Behind the filter of a robot vacuum, clean air leaves the lift-out bin through an outlet 52 mm wide and 12 high. This gasket stops the blower from drawing dusty air past the bin instead. Take the middle of the outlet's lower edge as the datum. The well's wall faces the bin at 0.7 mm. It is open over a width of 54 mm, from 0.7 below the datum up to 15 above it, where the edge of a cover, 1.8 mm high, closes the opening. The bin's wall ends 16.5 above the datum, and has other holes from 40 mm to either side. The bin slides straight up and down past the well each time it is emptied by hand. Suction is up to 9,000 Pa. One goes into each of 200,000 robots a year.

The bin must lift out easily, so the gasket has to seal with hardly any pressure. Soft foam 1 mm thick, squeezed into the 0.7 mm gap, gives up 30 % and does that. It is a plain frame, cut from sheet on a steel-rule die and glued to the bin, so it comes out with the bin and can be wiped.

The window is the outlet itself, 52 x 12 mm, so nothing narrows the air. The frame is 4 mm wide all round, 60 x 20 mm outside with 2 mm corners. The well's opening is larger than the outlet, so not all of that width seals: 3 mm bear at each side and 3.3 mm below. At the top only 1 mm meets the cover's edge, because the bin's wall ends just above. That is the place to watch for leaks in a test.

The model, in CadQuery:

```python
"""Filter gasket, lying flat: y points up the bin's wall, z = 0 is the glued face, and the origin lies 4 mm below the middle of the outlet's lower edge."""

import cadquery as cq

OUTLET_W, OUTLET_Z = 52, (60, 72)

width = OUTLET_W + 8
height = OUTLET_Z[1] - OUTLET_Z[0] + 8
thickness = 1
border = 4

result = (
    cq.Workplane("XY", origin=(0, height / 2, 0))
    .rect(width, height)
    .extrude(thickness)
    .edges("|Z")
    .fillet(2)
    .cut(
        cq.Workplane("XY", origin=(0, height / 2, 0))
        .rect(width - 2 * border, height - 2 * border)
        .extrude(thickness)
    )
)
```
